The subject is the upper half of a toy robot's right forearm and closed fist. The figure and the wheeled board under it stand 270 mm tall together, and a child will pull at the fist with 10 N.

Datum: centre of the elbow face; X towards the fist, Z upwards, seam at Z 0. The upper arm ends in a fixed peg along X: a 9.5 neck with two keys 1.2 high, turned 30° from Z towards -Y, then a 13.4 flange from X 1.55 to 3.7. The forearm closes round it and must neither turn nor come off.

The lower shell is 1.5 thick. It has a 0.6 lip on its inner half, except round the fingers beyond X 36.4, where its edge is plain. Two 2.2 mm screws come from below, through 4.7 sockets with floors at (13.5, 0, -0.5) and (26, 0, 0.5). Yearly need: 100,000.

Pulled at the fist, about 44 mm from the elbow, the joint sees 0.44 N m. An ABS shell with 1.5 mm walls, screwed to its partner, can take that round a trapped peg.

The end wall has half of a keyed hole, 0.05 mm larger than the neck all round. Closed round the peg, the 1.5 mm wall sits in front of the flange, so the arm can't pull off, and the keys stop it turning. Their slanted flanks let the hole draw straight up.

Two 4.5 mm bosses enter the lower shell's sockets. One is near the elbow to clamp the end wall, the other near the fist.

A rebate takes the lower shell's lip, but it stops at the fingers. There this shell is only about 4 mm high, and the seam is plain.

The fist is moulded on: four fingers at 5.7 mm pitch with 1.2 mm grooves, and a thumb. All flanks have draft. A pad on the forearm is raised by 0.7 mm.

The part in FreeCAD (millimetres):

```python
"""Right forearm front."""

import FreeCAD as App
import Part
from FreeCAD import Vector
from math import copysign, cos, dist, hypot, pi, radians, sin, sqrt, tan

X, Y, Z = Vector(1, 0, 0), Vector(0, 1, 0), Vector(0, 0, 1)


def polar(radius, angle, about=(0, 0)):
    return about[0] + radius * cos(radians(angle)), about[1] + radius * sin(radians(angle))


def along(origin, way, pull):
    """A frame with X along way, and Z as near to pull as that allows."""
    return App.Placement(origin, App.Rotation(way, Vector(), pull, "XZY"))


def heading(yaw, dip):
    return Vector(*polar(cos(radians(dip)), yaw), -sin(radians(dip)))


DRAFT, SHELL_DRAFT, RIB_DRAFT = 0.75, 1.5, 0.6
THIN_WALL = 1.5
PLAY, SNUG = 0.1, 0.05                      # a side: sliding, and located
FRONT, BACK = 1, -1
PILOT_D, BOSS_D = 1.76, 4.5
PILOT_MAX = 13
LIP_H = 0.6
TRUNK = App.Placement(Vector(-6, 35.5, 150.5), App.Rotation(Z, 17) * App.Rotation(Y, 7.5) * App.Rotation(X, 4.5)) * along(Vector(), Z, X)
SHOULDER_AT, SHOULDER_SLANT = (47.8, 28), 12
ELBOW_PEG = (9.5, 13.4, THIN_WALL, 4.5)
KEY_RISE = 1.2
KEY_FLANK = 50
SHOE_RISE = 0.7
CAP_AT = (13.2, 5.3)
CAP_SLANT = 21
ARM_SWING = 3
SHOULDER = TRUNK * App.Placement(Vector(*SHOULDER_AT, 0), App.Rotation(Z, 90 - SHOULDER_SLANT))
CAP_SEAT = App.Placement(Vector(*CAP_AT, 0), App.Rotation(Z, -(90 + CAP_SLANT)))
CAPS = SHOULDER * App.Placement(Vector(), App.Rotation(X, ARM_SWING)) * CAP_SEAT
CAP_UP = CAPS.Rotation.multVec(X)
BALL_DROP = 6
FOREARM_WAY = heading(11, 16)
ELBOW_AT = (18, 5)   # from the ball's centre: along the forearm, and down from the cap
FOREARM = ((0, -9, 9, 8.4, 8.3, 2.1), (3.5, -9.5, 9.5, 8.8, 8.7, 2.1), (7.5, -9, 9, 8.5, 7.2, 2.1), (13, -10.5, 10.5, 9.8, 8, 2.2),
           (21, -12.5, 12.5, 11, 9.5, 2.3), (28, -13.2, 13.2, 9.8, 10, 2.4), (34, -12.6, 12.6, 7.5, 8.2, 2.5), (38.5, -10, 10, 4, 5, 2.5))
FOREARM_PAD = [(13, 6.5, 6), (33, 8.6, 7), (33, -8.6, 7), (13, -6.5, 6)]
FOREARM_SCREWS = ((13.5, 0, -0.5), (26, 0, 0.5))
FIST = [(26, 0), (30, 4), (39, 3.7), (43.7, 1.6), (43.8, 0), (43.4, -11), (39.5, -15.8), (32, -15), (28.5, -8)]
THUMB = [(21, 0), (21.1, 1.6), (24, 2.7), (30.5, 2.7), (32.9, 1.6), (33, 0), (32.5, -14.5), (30, -17.5), (22.5, -17), (21.3, -12)]
FINGERS, FINGER_PITCH, FINGER_GAP, FINGER_DEPTH, THUMB_Y = 4, 5.7, 1.2, 0.9, (8.5, 17.5)
BALL = CAPS.multVec(Vector(-BALL_DROP, 0, 0))
ELBOW = BALL + FOREARM_WAY * ELBOW_AT[0] - CAP_UP * ELBOW_AT[1]
UPPER_ARMS = along(BALL, ELBOW - BALL, FOREARM_WAY.cross(CAP_UP))
FOREARMS = along(ELBOW, FOREARM_WAY, Z)


def running(steps):
    """The sums of the steps so far, from 0."""
    run = [0]
    for step in steps:
        run.append(run[-1] + step)
    return run


def evened(rows, count):
    """Rows at even steps, on curves that pass through the given ones and never overshoot them."""
    steps = [hypot(b[0] - a[0], max(abs(v - u) for u, v in zip(a[1:5], b[1:5]))) for a, b in zip(rows, rows[1:])]
    rates = [[(v - u) / h for u, v in zip(a, b)] for a, b, h in zip(rows, rows[1:], steps)]
    slopes = [rates[0], *([2 * p * q / (p + q) if p * q > 0 else 0 for p, q in zip(a, b)] for a, b in zip(rates, rates[1:])), rates[-1]]
    run, out = running(steps), []
    for i in range(count):
        s = run[-1] * i / (count - 1)
        k = min(sum(r <= s for r in run), len(steps)) - 1
        t, h = (s - run[k]) / steps[k], steps[k]
        out.append([(1 + 2 * t) * (1 - t) ** 2 * a + t * (1 - t) ** 2 * h * p + t * t * (3 - 2 * t) * b + t * t * (t - 1) * h * q
                    for a, b, p, q in zip(rows[k], rows[k + 1], slopes[k], slopes[k + 1])])
    return out


def inset(rows, wall):
    """The rows of the surface that lies wall inside (or, if negative, outside) the given one."""
    fine, inward = evened(rows, 400), (1, -1, -1, -1)
    start, end = fine[0][0] + wall, fine[-1][0] - wall
    out = []
    for x in [start, *(r[0] for r in fine[::4] if start + 0.05 < r[0] < end - 0.05), end]:
        near = [(r, sqrt(max(wall ** 2 - (r[0] - x) ** 2, 0))) for r in fine if abs(r[0] - x) <= abs(wall) + 1e-6]
        sizes = [way * (max(way * r[i] + reach for r, reach in near) if wall > 0 else min(way * r[i] - reach for r, reach in near))
                 for i, way in enumerate(inward, 1)]
        if sizes[1] - sizes[0] > 1.5 and min(sizes[2:]) > 0.8:
            out.append([x, *sizes, *min(near, key=lambda n: abs(n[0][0] - x))[0][5:]])
    return out


def arch(row, side, tilt):
    """Points on one half of a section, from the seam over the crown to the seam; it leans in by the draft."""
    x, y0, y1, back, front, power = row
    depth, middle, half = (front if side > 0 else back), (y0 + y1) / 2, (y1 - y0) / 2
    lean, fine = min(tan(radians(SHELL_DRAFT)) * depth, 0.3 * half), []
    for k in range(201):
        turn = k * pi / 200
        rise = abs(sin(turn)) ** (2 / power) if 0 < k < 200 else 0
        across = (half - lean * rise) * copysign(abs(cos(turn)) ** (2 / power), cos(turn))
        fine.append((x + tilt * depth * rise, middle + across, side * depth * rise))
    run = running(map(dist, fine, fine[1:]))
    points = [Vector(*fine[0])]
    for k in range(1, 12):
        s = run[-1] * k / 12
        i = sum(r <= s for r in run) - 1
        points.append(Vector(*(a + (b - a) * (s - run[i]) / (run[i + 1] - run[i]) for a, b in zip(fine[i], fine[i + 1]))))
    points.append(Vector(*fine[-1]))
    return points, [Vector(way * tilt * depth, -lean, way * side * depth).normalize() * (run[-1] / 12) for way in (1, -1)]


def sections(rows, wall):
    """Evenly spaced rows, each with the tilt that gives the two end faces their draft."""
    length = sum(hypot(b[0] - a[0], max(abs(v - u) for u, v in zip(a[1:5], b[1:5]))) for a, b in zip(rows, rows[1:]))
    rows = evened(inset(rows, wall) if wall else rows, min(max(round(length / 3), 5), 24))
    return [(r, tan(radians(DRAFT)) * (1 - 2 * (r[0] - rows[0][0]) / (rows[-1][0] - rows[0][0]))) for r in rows]


def spline(points, knots, first, last):
    """The cubic spline through points at the given knots, with first and last as its derivatives at the ends."""
    steps = [b - a for a, b in zip(knots, knots[1:])]
    slopes, ratios = [first], [0]
    for i in range(1, len(points) - 1):
        g, h = steps[i - 1], steps[i]
        pull = (points[i] - points[i - 1]) * (3 / g ** 2) + (points[i + 1] - points[i]) * (3 / h ** 2)
        pivot = 2 / g + 2 / h - ratios[-1] / g
        slopes.append((pull - slopes[-1] * (1 / g)) * (1 / pivot))
        ratios.append(1 / (h * pivot))
    slopes.append(last)
    for i in range(len(points) - 2, 0, -1):
        slopes[i] = slopes[i] - slopes[i + 1] * ratios[i]
    poles = [points[0], points[0] + first * (steps[0] / 3)]
    for i in range(1, len(points) - 1):
        a = points[i] + slopes[i] * (steps[i] / 3)
        b = points[i + 1] - slopes[i + 1] * (steps[i] / 3)
        poles.append(a + (a - b) * (steps[i - 1] / steps[i]))
    poles += [points[-1] - last * (steps[-1] / 3), points[-1]]
    curve = Part.BSplineCurve()
    curve.buildFromPolesMultsKnots(poles, [4] + [1] * (len(knots) - 2) + [4], knots, False, 3)
    return curve.toShape()


def half_body(rows, side, wall=0, past=1):
    """One half of a smooth body along X, lofted through rows (x, y0, y1, back, front, fullness).
    side 1 is the front (+Z), -1 the back; the body runs on a little past its seam at z = 0."""
    wires, step = [], past / 3
    for row, tilt in sections(rows, wall):
        points, (up, down) = arch(row, side, tilt)
        points = [points[0] - up * step, *points, points[-1] + down * step]
        curve = spline(points, [-step, *(float(k) for k in range(13)), 12 + step], up, down)
        wires.append(Part.Wire([curve, Part.makeLine(points[-1], points[0])]))
    return Part.makeLoft(wires, True, False, False, 8)


def prism(outline, z0, z1, draft=DRAFT, grow=0):
    """An outline of corners (x, y) or (x, y, radius), drawn at z0 and carried to z1, where it is smaller by the draft."""
    def ring(z, shrink):
        corners, edges, tangents = [Vector(*c[:2], z) for c in outline], [], []
        turn = copysign(1, sum(a.x * b.y - b.x * a.y for a, b in zip(corners, corners[1:] + corners[:1])))
        for k, corner in enumerate(corners):
            a, b = (corner - corners[k - 1]).normalize(), (corners[(k + 1) % len(corners)] - corner).normalize()
            convex = copysign(1, a.cross(b).z * turn)
            corner = corner + Vector(0, 0, turn).cross(a + b) * (shrink / (1 + a.dot(b)))
            if len(outline[k]) > 2:
                radius, half = max(outline[k][2] - convex * shrink, 0.1), a.getAngle(b) / 2
                reach = radius * tan(half)
                middle = corner + (b - a).normalize() * (radius / cos(half) - radius)
                tangents.append((corner - a * reach, corner + b * reach, middle))
            else:
                tangents.append((corner, corner, None))
        for (start, end, middle), following in zip(tangents, tangents[1:] + tangents[:1]):
            if middle:
                edges.append(Part.Arc(start, middle, end).toShape())
            edges.append(Part.makeLine(end, following[0]))
        return Part.Wire(edges)
    if not draft:
        return Part.Face(ring(z0, -grow)).extrude(Vector(0, 0, z1 - z0))
    return Part.makeLoft([ring(z0, -grow), ring(z1, abs(z1 - z0) * tan(radians(draft)) - grow)], True, True)


def keyed_neck(r, x0, x1):
    """A round neck along X that rises to a key above and below, with flanks that draw from either limb's mould."""
    y, z = polar(r, KEY_FLANK)
    crest, edges = y - (r + KEY_RISE - z) * tan(radians(KEY_FLANK)), []
    for e in (1, -1):
        corners = [Vector(x0, e * u, e * v) for u, v in ((y, -z), (r, 0), (y, z), (crest, r + KEY_RISE), (-crest, r + KEY_RISE), (-y, z))]
        edges += [Part.Arc(*corners[:3]).toShape(), *map(Part.makeLine, corners[2:], corners[3:])]
    return Part.Face(Part.Wire(edges)).extrude(Vector(x1 - x0, 0, 0))


def peg_hole(frame, sizes):
    """The hole for a peg."""
    r, end = sizes[0] / 2, sizes[2] + 0.6
    return keyed_neck(r + SNUG, -1, end).transformed(frame.toMatrix())


def key_frame(origin, way, one, other):
    """The frame of a keyed peg between two limbs: its keys lie midway between the pulls of their moulds."""
    a, b = one.Rotation.multVec(Z), other.Rotation.multVec(Z)
    return along(origin, way, a + b * copysign(1, a.dot(b)))


def seam_slab(body, z0, z1):
    """The outline that a body has at its seam, carried from z0 to z1."""
    faces = Part.makePlane(400, 400, Vector(-200, -200, 0)).common(body).Faces
    slabs = [face.translated(Vector(0, 0, z0)).extrude(Vector(0, 0, z1 - z0)) for face in faces]
    return slabs[0].fuse(slabs[1:]) if len(slabs) > 1 else slabs[0]


def pilot(at, mouth, end, d=PILOT_D):
    """A led-in hole for a thread-forming screw, from the level of its mouth to that of its end."""
    r, depth = d / 2, end - mouth
    profile = [(0, -1), (r + 0.2, -1), (r + 0.2, 0), (r, 0.2), (r - depth * tan(radians(RIB_DRAFT)), depth), (0, depth), (0, -1)]
    face = Part.Face(Part.makePolygon([Vector(a, 0, b) for a, b in profile]))
    return face.revolve(Vector(), Z, 360).translated(Vector(*at[:2], mouth))


def screw_posts(screws, middle):
    """Bosses with pilot holes, that reach to the middle of the shell's wall."""
    outside = Part.makeBox(400, 400, 200, Vector(-200, -200, 0)).cut(middle)
    posts = []
    for s in screws:
        height = 60 - s[2]
        post = Part.makeCone(BOSS_D / 2, BOSS_D / 2 + height * tan(radians(RIB_DRAFT)), height, Vector(*s))
        posts.append(post.cut(pilot(s, s[2], s[2] + PILOT_MAX)).cut(outside))
    return posts


ELBOW_KEYS = key_frame(ELBOW - FOREARM_WAY * SNUG, FOREARM_WAY, FOREARMS, UPPER_ARMS)


def knuckle(profile, y0, y1, side, wall=0):
    """A block of the hand: its side view, between two drafted flanks."""
    y0, y1 = y0 + wall, y1 - wall
    block = prism([(0, y0), (60, y0), (60, y1), (0, y1)], -0.6 * side, 30 * side)
    return prism(profile, -30, 30, 0, -wall).rotated(Vector(), X, 90).common(block)


def forearm_body(side, wall=0):
    half = (FINGERS * FINGER_PITCH - FINGER_GAP) / 2
    body = half_body(FOREARM, side, wall)
    body = body.fuse(knuckle(FIST, -half, half, side, wall * 0.75 + FINGER_DEPTH)).removeSplitter()
    return body.fuse(knuckle(THUMB, *THUMB_Y, side, wall)).removeSplitter()


def fingertips():
    """Round the fingers, where the front shell is shallow, the seam is butted."""
    x0 = FOREARM[-1][0] - 2
    return Part.makeBox(60 - x0, 40, 6, Vector(x0, -20, -3))


def make_forearm():
    shell = forearm_body(FRONT)
    for k in range(FINGERS):
        y = (k - FINGERS / 2) * FINGER_PITCH + FINGER_GAP / 2
        shell = shell.fuse(knuckle(FIST, y, y + FINGER_PITCH - FINGER_GAP, FRONT)).removeSplitter()
    # Relief: the part of a slightly larger body that lies within the outline
    raised = half_body(FOREARM, FRONT, -SHOE_RISE, past=0.7)
    shell = shell.fuse(raised.common(prism(FOREARM_PAD, -0.5, 60))).removeSplitter()
    shell = shell.cut(Part.makeBox(400, 400, 200, Vector(-200, -200, -200)))
    shell = shell.cut(forearm_body(FRONT, THIN_WALL))
    shell = shell.cut(peg_hole(FOREARMS.inverse() * ELBOW_KEYS, ELBOW_PEG))
    # The rebate for the lip on the back shell's rim
    rebate = seam_slab(forearm_body(BACK, THIN_WALL / 2 - SNUG), -1, LIP_H + PLAY)
    shell = shell.cut(rebate.cut(fingertips()))
    for post in screw_posts(FOREARM_SCREWS, forearm_body(FRONT, THIN_WALL / 2)):
        shell = shell.fuse(post)
    return shell.removeSplitter()


result = make_forearm()
Part.show(result)
```
